As a valve nears one end of its 90° turn, this cam on the shaft of the switch box presses the roller of a changeover switch, but no earlier than 12.8° before the end, and it must keep it pressed if that end is trimmed by 5°. The roller is 4.8 mm across and 3.2 mm wide, rests with its centre 11.4 mm from the shaft's axis, and trips the switch after 0.85 to 2.05 mm of travel. The shaft has 40 spline teeth of module 0.3, 2 mm long, above a retaining clip; a spring 15 mm across with 0.8 mm wire presses the cam down on it and leaves 6.5 mm to the next cam, and the fitter must be able to reset the angle without tools; -20 to 80 °C, 3,000 a year, and 3,000 more of the same form for the upper switch.

Forty fine teeth inside a small hole are slow to cut but cost nothing extra in a mould, so the cam is injection moulded, in polycarbonate.

The teeth also make it adjustable. The fitter slides the cam 2 mm off the spline against its spring, turns it and lets go; each tooth is 360 / 40 = 9°. The cam's own teeth are 2.5 mm high, and above them the hole opens to 13 mm, which leaves a rim for the spring.

The round part has a 9 mm radius, so the resting roller just touches it. The lobe lifts it by 2.5 mm, 0.45 mm more than the latest switch needs. It rises within 7°, because a gentler ramp would trip the switch too early. Its top spans 18°, which helps hold the switch pressed over the trim. With the lobe set to stop one tooth, 9°, short of the roller, I estimate that it trips 5.9 to 12.7° before the end, still to be tested. Play of 0.3° in the spline and 0.6° where the shaft is driven can make it up to 0.9° later, which leaves the latest switch 5.0°, just enough for the trim. With a top of 15° that switch would trip only 4.5° before the end even without play, and an end trimmed short by 5° would leave it unpressed.

The cam is 4 mm thick, which covers the 3.2 mm roller, and its edge has 0.6° of draft.

CAD program (FreeCAD, mm):

```python
"""Lower cam. Set by pushing it off its spline against the spring, and turning it."""

import FreeCAD as App
import Part
from FreeCAD import Vector
from math import acos, atan2, cos, degrees, pi, radians, sin, tan

SPLINE_M = 0.3
SPLINE_N = 40
SPLINE_L = 2
CAM_R = 9
CAM_LIFT = 2.5
CAM_DWELL = 9  # holds the latest switch pressed if the end is trimmed short by 5 degrees
CAM_FOOT = 16
CAM_T = 4
O = Vector(0, 0, 0)
Z = Vector(0, 0, 1)


def polar(r, angle, z=0):
    return Vector(r * cos(radians(angle)), r * sin(radians(angle)), z)


def arc(r, start, end):
    """An arc about the origin."""
    return Part.Arc(polar(r, start), polar(r, (start + end) / 2), polar(r, end)).toShape()


def gear(module, teeth, shift=0, backlash=0, addendum=1, dedendum=1.25):
    """Involute teeth of 20 degrees, one of them on +x."""
    r, slope = module * teeth / 2, radians(20)
    base, tip, root = r * cos(slope), r + (addendum + shift) * module, r - (dedendum - shift) * module
    thick = (module * (pi / 2 + 2 * shift * tan(slope)) - backlash) / (2 * r) + tan(slope) - slope
    start = max(base, root + 0.3 * module)
    flank = [(q, degrees(thick - tan(acos(base / q)) + acos(base / q))) for q in (start + (tip - start) * k / 4 for k in range(5))]
    flank = [(root, flank[0][1] + degrees(0.4 * (start - root) / root))] + flank
    edges = []
    for a in (360 * k / teeth for k in range(teeth)):
        sides = []
        for s in (-1, 1):
            curve = Part.BSplineCurve()
            curve.interpolate([polar(q, a + s * t) for q, t in flank])
            sides.append(curve.toShape())
        rise, fall = sides
        edges += [rise, arc(tip, a - flank[-1][1], a + flank[-1][1]),
                  fall, arc(root, a + flank[0][1], a + 360 / teeth - flank[0][1])]
    return Part.Face(Part.Wire(edges))


tip = CAM_R + CAM_LIFT
inset = CAM_T * tan(radians(0.6))  # what the draft takes off at the top

# The ramps run on to a point on the x axis, which the tip cone then cuts off
foot = polar(CAM_R, CAM_FOOT)
dwell = polar(tip, CAM_DWELL)
ramp = atan2(foot.y - dwell.y, foot.x - dwell.x)
point = dwell.x - dwell.y / tan(ramp)
flank = Part.Face(Part.makePolygon([
    Vector(point, 0, 0),
    foot,
    foot + polar(inset, degrees(ramp) + 90, CAM_T),
    Vector(point - inset / sin(ramp), 0, CAM_T),
    Vector(point, 0, 0),
]))

# The draft rounds the inner corner at the foot of each ramp
line = Part.makeLine(foot, polar(CAM_R - inset, CAM_FOOT, CAM_T))
corner = line.revolve(foot, Z, degrees(ramp) - 90 - CAM_FOOT)

# In order around the cam, so that their edges join up into wires
sides = [line.revolve(O, Z, 360 - 2 * CAM_FOOT), corner, flank]
sides += [f.mirror(O, Vector(0, 1, 0)) for f in (flank, corner)]

ends = []
for z in (0, CAM_T):
    edges = [e.copy() for f in sides for e in f.Edges
             if not e.Degenerated and all(abs(v.Z - z) < 1e-6 for v in e.Vertexes)]
    ends.append(Part.Face(Part.Wire(edges)))

skin = Part.makeCompound(sides + ends)
skin.sewShape()
cam = Part.Solid(skin.Shells[0])
cam = cam.common(Part.makeCone(tip, tip - inset, CAM_T).rotated(O, Z, 180))

spline = gear(SPLINE_M, SPLINE_N, backlash=-0.06, addendum=1.3, dedendum=0.6)
cam = cam.cut(spline.extrude(Vector(0, 0, CAM_T)))
cam = cam.cut(Part.makeCylinder(SPLINE_M * (SPLINE_N / 2 + 1.6), CAM_T, Vector(0, 0, SPLINE_L + 0.5)))

result = cam
Part.show(result)
```
